- A black ear on the side (+x) of a robot-head desk vacuum: decoration that people will grab.
- Datum: centre of the dome's lower edge.
- Dome: radius 37.9 at the base, 31.5 high, slightly fuller than an ellipse. Its recess for the ear is 1 mm deep, starts at x 24.6, is 15.9 mm wide and narrows to a flat foot 7.3 mm wide at height 8.35.
- Slot in the recess: upright, 4.2 mm along y by 1.8 mm, centred at x 29, opening inside the dome at height 15.5.
- Stay within 40 mm of the centre line and below the dome's top.
- Load: 50 N backward (+y) at height 25.1, x 34.2.
- Indoors, 100,000 a year.

With 50 N near its tip the ear wants to tilt out of the dome, so it is held mechanically. A tongue of 4 × 1.6 mm goes down through the slot and is heat-staked inside, which ABS allows. The load acts 9.6 mm above the staked seat. Over half the ear's width there, 6.4 mm, it pulls about 75 N on 5.9 mm², or 13 MPa. The 1 mm recess keeps the ear from turning.

The outside is a leaning cone that runs into an upright, round-tipped post 5.8 mm across, ending at height 28. That keeps it below the dome's top and inside a 40 mm radius.

A solid ear would sink and cool slowly. It is therefore hollowed behind the cone, and a 3 mm core runs up the post from the foot, leaving a wall of about 1.4 mm. The tongue is parallel to that core.

The part in build123d (millimetres):

```python
"""Ear. Origin: the dome's. Drawn with its tongue heat-staked."""

import functools
import math
from build123d import *

RIM_D = 80
DOME_R = 37.9
DOME_H = 31.5
DOME_FULLNESS = 0.77  # weight of the conic; 0.71 would be an ellipse
EAR_X, EAR_TIP_R, EAR_TOP = 34.2, 2.9, 28  # the ear's upright, round-tipped part; heights from the dome's edge
EAR_LEAN, EAR_CONE = 52, [((28.8, 14.1), 13.3, 13), ((34.3, 23), 2.8, 2.2)]  # sections of its cone: centre (x, z), half length, half width
EAR_START, EAR_W, EAR_SHOULDER, EAR_FOOT, EAR_FOOT_W = 24.8, 15.6, (30.5, 19), 8.5, 7  # its outline on the dome, edged by a low step
DRAFT = 1
PIN_DRAFT = 0.6
STAKE_HEAD_H = 0.8
EAR_SINK, EAR_CORE_D, EAR_HOLLOW = 1, 3, [((28.8, 14.1), 10, 9), ((33.2, 22.2), 1.5, 1.2)]
TONGUE_X, TONGUE, TONGUE_HEAD, TONGUE_SEAT, TONGUE_ROOT = 29, (4, 1.6), (5.4, 3), 15.5, 24
ON_BASE = (Align.CENTER, Align.CENTER, Align.MIN)


def lean(height, angle=DRAFT):
    return height * math.tan(math.radians(angle))


@functools.cache
def dome_skin(depth=0):
    """The solid dome, or what lies more than a depth under its face."""
    radius, height = DOME_R - depth, DOME_H - depth
    with BuildPart() as skin:
        with BuildSketch(Plane.YZ):
            with BuildLine():
                Bezier((radius, 0), (radius, height), (0, height), weights=[1, DOME_FULLNESS, 1])
                Polyline((0, height), (0, 0), (radius, 0))
            make_face()
        revolve(axis=Axis.Z)
    return skin.part


def ear_foot_room(grow=0):
    """What lies over the ear's flat foot, and between the flanks that widen from it."""
    foot, low = EAR_FOOT_W / 2 + grow, EAR_FOOT - grow
    top = foot + (EAR_W - EAR_FOOT_W) / 2 * (2 * DOME_H - low) / (EAR_SHOULDER[1] - EAR_FOOT)
    with BuildPart() as room:
        with BuildSketch(Plane.YZ):
            Polygon((-foot, low), (foot, low), (top, 2 * DOME_H), (-top, 2 * DOME_H), align=None)
        extrude(amount=RIM_D)
    return room.part


def ear_room(grow=0):
    """What lies over the ear's outline on the dome."""
    with BuildPart() as room:
        with BuildSketch():
            with Locations((EAR_SHOULDER[0], 0)):
                Ellipse(EAR_SHOULDER[0] - EAR_START + grow, EAR_W / 2 + grow)
                Rectangle(DOME_R / 4, EAR_W + 2 * grow, align=(Align.MIN, Align.CENTER))
        extrude(amount=DOME_H)
        add(ear_foot_room(grow), mode=Mode.INTERSECT)
    return room.part


def ear_cone(sections):
    with BuildPart() as cone:
        for (x, z), length, width in sections:
            with BuildSketch(Plane((x, 0, z), x_dir=(0, 1, 0), z_dir=Vector(0, 0, 1).rotate(Axis.Y, EAR_LEAN))):
                Ellipse(width, length)
        loft(ruled=True)
    return cone.part


def ear_outside():
    tip = EAR_TOP - EAR_TIP_R
    with BuildPart() as outside:
        add(ear_cone(EAR_CONE))
        add(ear_room(), mode=Mode.INTERSECT)
        with BuildSketch(Plane.XZ):
            with BuildLine():
                side = Line((EAR_X + EAR_TIP_R + lean(tip - EAR_FOOT, PIN_DRAFT), EAR_FOOT), (EAR_X + EAR_TIP_R, tip))
                TangentArc(side @ 1, (EAR_X, EAR_TOP), tangent=side % 1)
                Polyline((EAR_X, EAR_TOP), (EAR_X, EAR_FOOT), side @ 0)
            make_face()
        revolve(axis=Axis((EAR_X, 0, 0), (0, 0, 1)))
    return outside.part


def ear_hollow():
    depth = EAR_TOP - EAR_FOOT - 2
    with BuildPart() as hollow:
        add(ear_cone(EAR_HOLLOW))
        with Locations((EAR_X, 0, EAR_FOOT)):
            Cone(EAR_CORE_D / 2 + lean(depth, PIN_DRAFT), EAR_CORE_D / 2, depth, align=ON_BASE)
    return hollow.part


def ear_tongue(end):
    with BuildPart() as tongue:
        with BuildSketch(Plane.XY.offset(end)):
            with Locations((TONGUE_X, 0)):
                SlotOverall(*TONGUE, rotation=90)
        extrude(amount=TONGUE_ROOT - end, taper=-PIN_DRAFT)
    return tongue.part


with BuildPart() as ear:
    add(ear_outside())
    add(dome_skin(EAR_SINK), mode=Mode.SUBTRACT)
    add(ear_hollow(), mode=Mode.SUBTRACT)
    add(ear_tongue(TONGUE_SEAT))
    with BuildSketch(Plane.XY.offset(TONGUE_SEAT)):
        with Locations((TONGUE_X, 0)):
            SlotOverall(*TONGUE_HEAD, rotation=90)
    extrude(amount=-STAKE_HEAD_H)

result = ear.part
```
